The face of a toy bug: it pushes onto the body's nose and shows five eyes, which come as one separate insert. Take the root of the nose's peg as the datum. The peg is 3 mm wide, 5 mm high and 4.5 mm long, with a notch 0.3 mm deep in its top, 0.2 to 1.5 mm from the root. The large eye, 10.2 mm across, lies 12.7 mm above the peg's axis and shows 9.6 mm forward. The small ones, 4.3 mm, lie 8.2 mm to each side, 9.6 and 1.5 mm above, and show 8.4 mm forward. From 3.2 mm above the axis the nose slopes back, to 5.2 mm behind the root at a height of 14 mm. Leg bars move past 14.7 mm to either side. A child must be able to pull the head off again, yet it may not drop off on a window. One per toy, 100,000 a year.

Everything that matters points forward: the peg, the five eyes and the hollow behind them. So the mould opens along the eyes. One core forms the room and all the bores, and a separate pin within it forms the socket. The core must draw back first, by 7 mm, while the pin stays: with steel still above it, the socket's tongue could not lift its barb out of the pin. ABS then lets the tongue spring by 0.2 mm as the pin follows.

The head is a faceted shell, 1.2 mm thick at its flat front and 1.3 to 1.7 mm in its slanting facets, open at the back, where its edge follows the sloping nose. Its width stays within about 12 mm each side, clear of the leg bars.

Only the large eye's bore is tight, by 0.04 mm. The four small ones have 0.3 mm of play, because five press fits in one insert would fight each other.

The socket grips the peg by 0.04 mm. Slits free a tongue 2.2 mm wide in its top wall, and a 0.2 mm barb on it falls into the peg's notch. The barb's back slopes at 35°, so a firm pull lifts it out again.

CAD program (CadQuery, mm):

```python
"""Head. Forward is -y and up is +z; the root of the nose's peg, the datum, lies on its axis at (0, -31.6, 4.8)."""

from math import radians, tan
import cadquery as cq

DRAFT = 0.6
GRIP = 0.04
BARB = 0.2
WALL = 1.2
BAND = [(28.5, -9), (29, -3), (31.5, 2), (31.5, 8), (29.5, 13), (26, 19.5), (19, 24.8), (12, 26.5)]  # half outline of the body from the side (distance from its middle, z); the third point is on the nose
PEG_W = 5
PEG_T = 3
HEAD_PEG_Z = 4.8
PEG_TONGUE, PEG_NOTCH, BARB_BACK = 2.2, 1.5, 35  # the barb's back slopes, so that a hand pulls the piece off
EYES = [(0, 17.5, 10.2, 13.4, -41.2, 1.4)] + [(x, z, 4.3, 7, -40, 0.8) for x in (-8.2, 8.2) for z in (14.4, 6.3)]
HEAD_ROWS = [  # y, and the half outline (x, z) there
    (-26, [(0.9, -2), (8, 1), (11, 5.5), (11.3, 12), (11.8, 18.6), (6, 22.6), (0, 23.4)]),
    (-37.4, [(0.8, -0.2), (6.8, 2.2), (9.8, 6), (9.9, 12), (9.4, 16), (4.6, 19), (0, 19.8)]),
    (-39.6, [(0.6, 1), (3.6, 2.8), (4.6, 6), (4.6, 11), (4, 14), (2.4, 16), (0, 16.6)]),
]
BROW_ROWS = [  # y, and the outline of the brow between the large eye and an upper one
    (-36.3, [(5.5, 16.4), (9.5, 16.4), (9.5, 17.1), (8.9, 17.7), (5.5, 17.9)]),
    (-35.7, [(5.4, 16.3), (10, 16.3), (10, 17.5), (9.2, 18.4), (5.4, 18.8)]),
    (-26.5, [(5.2, 16.1), (11.6, 16.1), (11.6, 18.5), (10.5, 19.9), (5.2, 22.7)]),
]
HEAD_BACK = [(-31.6, -20), (-31.6, 8.2), (-29.8, 13.2), (-26.8, 18.8), (-30, 40)]  # its rear edge follows the body's nose
EYE_PLAY = 0.3


def both_ways(half):
    """A whole outline from its half on the positive side of the first axis."""
    return half + [(-u, v) for u, v in reversed(half) if u]


def inset(half, wall):
    """An open half outline, moved inward (to its left) by a wall."""
    normals = [cq.Vector(a[1] - b[1], b[0] - a[0], 0).normalized() for a, b in zip(half, half[1:])]
    moved = [cq.Vector(p[0], p[1], 0) + (m + n) * (wall / (1 + m.dot(n))) for p, m, n in zip(half, [normals[0], *normals], [*normals, normals[-1]])]
    return [(p.x, p.y) for p in moved]


def loft_rows(rows):
    """A ruled loft through outlines (x, z), each at its y."""
    wires = [cq.Wire.makePolygon([cq.Vector(x, y, z) for x, z in points], close=True) for y, points in rows]
    return cq.Workplane(obj=cq.Solid.makeLoft(wires, True))


def rearward(x, y, z):
    """A workplane that faces +y."""
    return cq.Workplane("ZX", origin=(x, y, z))


def head_facets(wall=0.0):
    """The head's faceted body, or with wall the room in it."""
    rows = [(y + wall, [(half[0][0] - wall / 4, half[0][1] + wall), *inset(half, wall)[1:-1], (0, half[-1][1] - wall)]) for y, half in HEAD_ROWS]
    return loft_rows([(y, both_ways(half)) for y, half in rows])


back = HEAD_ROWS[0][0]
head = head_facets()
for x, z, eye, tube, mouth, _ in EYES:
    head = head.union(rearward(x, mouth + 0.6, z).circle(tube / 2).extrude(back - mouth - 0.6, taper=-1.5))
    head = head.union(rearward(x, mouth, z).circle((tube - 1.1) / 2).extrude(0.6))  # bezel
for way in (-1, 1):
    head = head.union(loft_rows([(y, [(way * x, z) for x, z in brow]) for y, brow in BROW_ROWS]))
head = head.cut(head_facets(WALL))
for x, z, eye, tube, mouth, _ in EYES:
    bore = eye + (EYE_PLAY if x else -GRIP)
    head = head.cut(rearward(x, mouth, z).circle(bore / 2).extrude(back + 1 - mouth, taper=-DRAFT))

root = (0, -(BAND[2][0] + 0.1), HEAD_PEG_Z)
depth = root[1] - HEAD_ROWS[2][0] - WALL
head = head.union(cq.Workplane("XZ", origin=root).circle(7.4 / 2).extrude(depth + 0.2, taper=-DRAFT))

# One end wall of the socket is a tongue, whose barb falls into the peg's notch.
end = (PEG_W - GRIP) / 2
head = head.cut(cq.Workplane("XZ", origin=root).rect(PEG_T - GRIP, 2 * end).extrude(depth, taper=DRAFT))
for way in (-1, 1):
    slot = (
        cq.Workplane("XZ", origin=root)
        .center(way * (PEG_TONGUE / 2 + 0.4), end + 0.7)
        .rect(0.8, 2.6)
        .extrude(depth, taper=DRAFT)
    )
    head = head.cut(slot)
run, notch_back = 1 / tan(radians(BARB_BACK)), PEG_NOTCH - 0.03
barb = (
    cq.Workplane(cq.Plane(origin=root, xDir=(0, 0, 1), normal=(1, 0, 0)))
    .polyline([(end + 0.1, 0.2), (end - BARB, 0.8), (end - BARB, notch_back - BARB * run), (end + 0.1, notch_back + 0.1 * run)])
    .close()
    .extrude(PEG_TONGUE / 2, both=True)
)
head = head.union(barb)

behind_head = (
    cq.Workplane("YZ")
    .polyline([*HEAD_BACK, (0, HEAD_BACK[-1][1]), (0, HEAD_BACK[0][1])])
    .close()
    .extrude(15, both=True)
)
result = head.cut(behind_head)
```
